- Carries a 19 kg bench vacuum pump on four rubber feet, and lets it be bolted to a trolley with M8 screws.
- Datum: centre of the plan, x along the pump's shaft away from the motor, heights from the bench.
- The pump's flat underside is 23.5 mm above the bench. It has four M6 threads, 11.5 mm deep, at x = 6.5 and 38.5, y = ±42.
- The pump's centre of mass lies within 50 mm of the datum.
- Feet: rubber, 24 mm across and 8 mm high, each for one M5 screw.
- An earth strap with an M4 ring terminal arrives at x = −70, y = 74.
- Load: 375 N when the pump is set down hard. The pump shakes, so screws must stay tight.
- Room: 300 × 200 mm in plan.
- Oil spills are wiped off.
- 4,000 a year.

A wide tray with many small features, 4,000 times a year, suits die-casting in A380, then drilling, tapping and powder coating. It measures 246 × 170 mm, with the feet at x = ±86, y = ±67, well outside the centre of mass.

The deck is 4 mm thick and stiffened from below by 3 mm ribs and the side walls, all with draft. Only four pads, 0.5 mm high, touch the pump. Under each, a 2 mm boss brings the clamped length to 6.5 mm. That is only 1.1 times the M6 screw's diameter, and it takes 3 to 5 times for a screw to stretch enough to stay tight on a shaking pump, so all four are set with medium-strength thread locker.

The feet sit in recesses 2.5 mm deep, which leaves the base 5.5 mm above the bench. The corners step down to solid lugs 8.5 mm thick, with open 9 mm slots for M8. Bare lugs would hang 5.5 mm above a trolley, and a tightened M8 screw would squash the feet and then bend the lug. So a slotted pad, 20 mm across and 4.5 mm high, is cast under each, and ends 1 mm above the bench. Even 100 N on one foot, twice its share of the weight, sinks rubber of 60 Shore A by only about 0.5 mm, so on a bench the feet alone carry the pump. On a trolley the M8 screws squash the feet by 1 mm, and then the pads stand on the trolley and take the clamping force. The earth terminal gets a tapped M4 hole. Masks keep the powder off all threads, off a 10 mm circle round this hole, where it would insulate the strap, and off the faces that the M6 and M8 screws clamp, where it would creep and slacken them. The motor end has a shallow notch.

The model, in FreeCAD:

```python
"""Base. Here z = 0 is its underside, 5.5 mm above the bench."""

from math import radians, sqrt, tan
import FreeCAD as App
import Part
from FreeCAD import Vector

PITCH = {3: 0.5, 4: 0.7, 5: 0.8, 6: 1}
TAP_DEPTH = {4: 8, 5: 10, 6: 12.5}
CLEAR = {4: 4.5, 5: 5.5, 6: 6.6}
WALL = 4
BASE_X, BASE_L, BASE_W, BASE_H, BASE_Z, PAD_H = 57.5, 246, 170, 17.5, 5.5, 0.5
STEP_L, STEP_W, STEP_Z, BOLT_SLOT, BOLT_AT = 26, 26, 8.5, 9, (112, 72)
BOLT_PAD_D, BOLT_PAD_H = 20, 4.5              # pads under the lugs: 1 mm above the bench, they stand on a trolley when bolted
SCOOP_L, SCOOP_W = 12, 76
FEET = [(x, y) for x in (-86, 86) for y in (-67, 67)]
FOOT_D = 24
FOOT_H = 8
BASE_SCREW_X, BASE_SCREW_Y, BASE_BOSS_H = (64, 96), 42, 2   # bosses under the deck give the screws their grip
BASE_EARTH = (-70, 74)

UP, DOWN = Vector(0, 0, 1), Vector(0, 0, -1)


def drafted(points, r, amount, angle, z=0):
    """A prism on a right-angled, counterclockwise outline with corners of r: it narrows upward by a positive angle."""
    wires = []
    for level, inset in ((z, 0), (z + amount, amount * tan(radians(angle)))):
        pts = [Vector(x, y, level) for x, y in points]
        arcs = []
        for before, p, after in zip(pts[-1:] + pts[:-1], pts, pts[1:] + pts[:1]):
            u, v = (p - before).normalize(), (after - p).normalize()
            turn = u.cross(v).z                               # 1 at an outer corner, -1 at an inner one
            corner, radius = p + (v - u) * (turn * inset), r - turn * inset
            middle = corner + (v - u) * (radius * (1 - sqrt(0.5)))
            arcs.append((corner - u * radius, middle, corner + v * radius))
        edges = []
        for arc, following in zip(arcs, arcs[1:] + arcs[:1]):
            edges.append(Part.Arc(*arc).toShape())
            edges.append(Part.LineSegment(arc[2], following[0]).toShape())
        wires.append(Part.Wire(edges))
    return Part.makeLoft(wires, True, True)


def span(x0, x1, y0, y1):
    return [(x0, y0), (x1, y0), (x1, y1), (x0, y1)]


def slot(x, y, z, length, width):
    """The outline of a slot along x, centred on (x, y)."""
    r = width / 2
    a, b = x - length / 2 + r, x + length / 2 - r
    return Part.Wire([
        Part.LineSegment(Vector(a, y - r, z), Vector(b, y - r, z)).toShape(),
        Part.Arc(Vector(b, y - r, z), Vector(b + r, y, z), Vector(b, y + r, z)).toShape(),
        Part.LineSegment(Vector(b, y + r, z), Vector(a, y + r, z)).toShape(),
        Part.Arc(Vector(a, y + r, z), Vector(a - r, y, z), Vector(a, y - r, z)).toShape(),
    ])


def round_top(shape, r):
    """Fillet all edges of the highest face."""
    top = max(shape.Faces, key=lambda f: f.CenterOfMass.z)
    return shape.makeFillet(r, top.Edges)


BASE_SCREWS = [(x - BASE_X, s * BASE_SCREW_Y) for x in BASE_SCREW_X for s in (-1, 1)]

end, side = BASE_L / 2, BASE_W / 2
corners = [(x, y) for x in (-end, end) for y in (-side, side)]

# plate with its scoop and open bolt slots
body = drafted(span(-end, end, -side, side), 4, BASE_H, 1.5)
body = body.cut(drafted(span(-end - SCOOP_L, -end + SCOOP_L, -SCOOP_W / 2, SCOOP_W / 2), 10, BASE_H, -1.5))
slot_l = 2 * (end - BOLT_AT[0]) + BOLT_SLOT
slot_growth = 2 * BASE_H * tan(radians(1.5))
for x in (-end, end):
    for y in (-BOLT_AT[1], BOLT_AT[1]):
        lower = slot(x, y, 0, slot_l, BOLT_SLOT)
        upper = slot(x, y, BASE_H, slot_l + slot_growth, BOLT_SLOT + slot_growth)
        body = body.cut(Part.makeLoft([lower, upper], True, True))

# corner steps
for x, y in corners:
    body = body.cut(drafted(span(x - STEP_L, x + STEP_L, y - STEP_W, y + STEP_W), 8, BASE_H, -2, STEP_Z))
body = round_top(body, 1)

# ribbed underside
rib_y = BASE_SCREW_Y - 12
y0, y1 = rib_y + 1.5, side - WALL
step_x, step_y = end - STEP_L - 2.5, side - STEP_W - 2.5
foot_x, foot_y0, foot_y1 = 81, 67 - 9.5 / 2, 67 + 9.5 / 2
scoop_x, scoop_y = -end + SCOOP_L + WALL, (SCOOP_W + WALL) / 2
middle_row = [
    span(scoop_x, -46.5, 1.5 - rib_y, rib_y - 1.5),
    span(-43.5, 58.5, 1.5 - rib_y, rib_y - 1.5),
    span(61.5, end - WALL, 1.5 - rib_y, rib_y - 1.5),
]
side_row = [
    [
        (-46.5, y0), (-46.5, y1), (-step_x, y1), (-step_x, foot_y1), (-foot_x, foot_y1), (-foot_x, foot_y0),
        (-step_x, foot_y0), (-step_x, step_y), (WALL - end, step_y), (WALL - end, scoop_y),
        (scoop_x, scoop_y), (scoop_x, y0),
    ],
    span(-43.5, 58.5, y0, y1),
    [
        (61.5, y0), (end - WALL, y0), (end - WALL, step_y), (step_x, step_y), (step_x, foot_y0),
        (foot_x, foot_y0), (foot_x, foot_y1), (step_x, foot_y1), (step_x, y1), (61.5, y1),
    ],
]
for outline in middle_row:
    body = body.cut(round_top(drafted(outline, 2, BASE_H - WALL, 2.5), 1))
for outline in side_row:
    pocket = round_top(drafted(outline, 2, BASE_H - WALL, 2.5), 1)
    body = body.cut(pocket).cut(pocket.mirror(Vector(0, 0, 0), Vector(0, 1, 0)))

# seats for the feet, the seam of each cone turned to the open pocket
foot_z = FOOT_H - BASE_Z
foot_r = FOOT_D / 2 + 1
for x, y in FEET:
    seat = Part.makeCone(foot_r, foot_r - foot_z * tan(radians(3)), foot_z, Vector(x, y, 0))
    if x > 0:
        seat.rotate(Vector(x, y, 0), UP, 180)
    body = body.cut(seat)

# screw pads and bosses
for x, y in BASE_SCREWS:
    body = body.fuse(Part.makeCone(9, 8.5, PAD_H, Vector(x, y, BASE_H)))
    body = body.fuse(Part.makeCone(7.5, 6.5, BASE_BOSS_H, Vector(x, y, BASE_H - WALL), DOWN))
boss_edges = [
    e for e in body.Edges
    if isinstance(e.Curve, Part.Circle)
    and abs(e.Curve.Radius - 7.5) < 1e-3
    and abs(e.Curve.Center.z - (BASE_H - WALL)) < 1e-3
]
body = body.makeFillet(1, boss_edges)

# pads under the lugs, with their slots drafted from below
pad_root = BOLT_PAD_D / 2 + BOLT_PAD_H * tan(radians(3))
pad_growth = 2 * BOLT_PAD_H * tan(radians(1.5))
for y in (-BOLT_AT[1], BOLT_AT[1]):
    pad = Part.makeCone(BOLT_PAD_D / 2, pad_root, BOLT_PAD_H, Vector(BOLT_AT[0], y, -BOLT_PAD_H))
    lower = slot(end, y, -BOLT_PAD_H, slot_l + pad_growth, BOLT_SLOT + pad_growth)
    upper = slot(end, y, 0, slot_l, BOLT_SLOT)
    pad = pad.cut(Part.makeLoft([lower, upper], True, True))
    opposite = pad.copy()
    opposite.rotate(Vector(0, 0, 0), UP, 180)
    body = body.fuse(pad).fuse(opposite)

# screw holes, foot threads and earth thread
for x, y in BASE_SCREWS:
    body = body.cut(Part.makeCylinder(CLEAR[6] / 2, BASE_H, Vector(x, y, BASE_H + PAD_H), DOWN))
for x, y in FEET:
    foot_at = Vector(x, y, foot_z)
    body = body.cut(Part.makeCylinder(5 / 2, TAP_DEPTH[5], foot_at))
    body = body.cut(Part.makeCylinder((5 - PITCH[5]) / 2, TAP_DEPTH[5] + 2 * PITCH[5], foot_at))
earth_thread = Part.makeCylinder(4 / 2, TAP_DEPTH[4], Vector(*BASE_EARTH, BASE_H), DOWN)

result = body.cut(earth_thread)
Part.show(result)
```
